Each wheel of a mobile robot is carried by a plate that is guided up and down by a pair of these. Eight per robot make 1,600 a year.

Heights are from the plate's top face.
- Below: the plate, mild steel 12 mm thick, with a 13.5 mm hole.
- Around it: a coil spring of 32 mm inside diameter, 79 mm long when fitted.
- Above: a fixed sleeve. Its underside is at 79 mm, with a 26 mm hole; its plain bush, 25 mm in bore, runs from 87 to 137 mm.
- The plate may rise 12 mm, then must stop metal to metal against the sleeve.
- A 38 mm cap with a 9 mm hole rests on the sleeve's top at 137 mm and stops the plate from dropping.
- The wheel pushes with up to 1,500 N in any level direction at the floor, 333 mm below the plate's top. The pair shares it.
- Wet grit is about.

One turned piece can be guide and stop together. The upper part is 24.95 mm for the bush. Below 67 mm it thickens to 30 mm, and that shoulder meets the sleeve after 79 - 67 = 12 mm of travel. The thick part also keeps the spring centred, with 1 mm all round.

Bending is worst at the bush's lower edge, 420 mm above the floor: 1,500 × 420 / 2 = 315 N·m. On 24.95 mm that is 207 MPa. Mild steel would be close to yielding; tempered 42CrMo4 has about three times that strength, and it is turned as delivered, with no quenching afterwards.

The shoulder's inner corner lies 400 mm above the floor, where 300 N·m gives 197 MPa before the notch is counted. Left sharp, it could start a crack. Its 0.4 mm radius keeps the peak to about 2.4 times the 197 MPa, or 470 MPa, and at 24.95 + 2 × 0.4 = 25.75 mm across it still clears the sleeve's 26 mm hole.

Left bare, the pole would rust and the wet grit would score it, and both wear the bush. So it is polished, then nitrocarburised and oxidised in a salt bath. That gives a hard skin that resists rust, and adds less than 0.02 mm to the diameter, which leaves at least 0.03 mm of play in the bush.

The foot is tapped M12, 26 mm deep, and the top M8, 22 mm deep, for the cap. At full push the foot sees 250 N·m, and its 30 mm face stays closed only if the M12 screw is tightened to about 57 kN. That calls for a high-strength screw and a set torque. Its 18 mm head would then press on the plate round the 13.5 mm hole with over 500 MPa, about twice the yield strength of mild steel: the head would sink in and the screw slacken. So a hardened washer, 24 mm across and 2.5 mm thick, goes under the head; it brings the pressure on the plate down to about 185 MPa. A screw 30 mm long then reaches 30 - 12 - 2.5 = 15.5 mm into the foot, enough thread for its pull.

CAD program (OpenSCAD, mm):

```openscad
// Guide pole: tempered 42CrMo4, polished, then nitrocarburised and oxidised in a salt bath.

$fn = 96;
eps = 0.01;

slip = 0.05;  // play in the bush, taken off the pole
lead_in = 0.5;
root = 0.4;  // radius in the shoulder's inner corner; it clears the sleeve's hole
rail_z = 320;
rail_high = 100;
floor_z = rail_z + rail_high;
fork_top = 300;
slew_high = 18;
slew_step = 3;
mount_t = 12;
mount_z = fork_top + slew_high + slew_step;
mount_top = mount_z + mount_t;
pole_d = 25;
pole_collar = 30;
pole_travel = 12;
guide_t = 8;
guide_high = 50;
spring_fitted = floor_z - guide_t - mount_top;  // 2.1 kN a wheel: the chassis works on its stops, and a wheel gives to a hump before another lifts

pole_long = floor_z + guide_high - mount_top;
collar = spring_fitted - pole_travel;

// Holes; one of a thread's own diameter is tapped.
module drill(d, start, end) {
    translate([0, 0, start])
        cylinder(d = d, h = end - start);
}

module pole() {
    r = (pole_d - slip) / 2;
    collar_r = pole_collar / 2;
    tip = 1;

    rotate_extrude()
        polygon([
            [0, 0],
            [collar_r - lead_in, 0],
            [collar_r, lead_in],
            [collar_r, collar],
            for (a = [270 : -7.5 : 180])
                [r + root + root * cos(a), collar + root + root * sin(a)],
            [r, pole_long - tip],
            [r - tip, pole_long],
            [0, pole_long]
        ]);
}

difference() {
    pole();
    drill(12, -eps, 26);  // for an M12 x 30 with a hardened washer under its head
    drill(8, pole_long - 22, pole_long + eps);
}
```
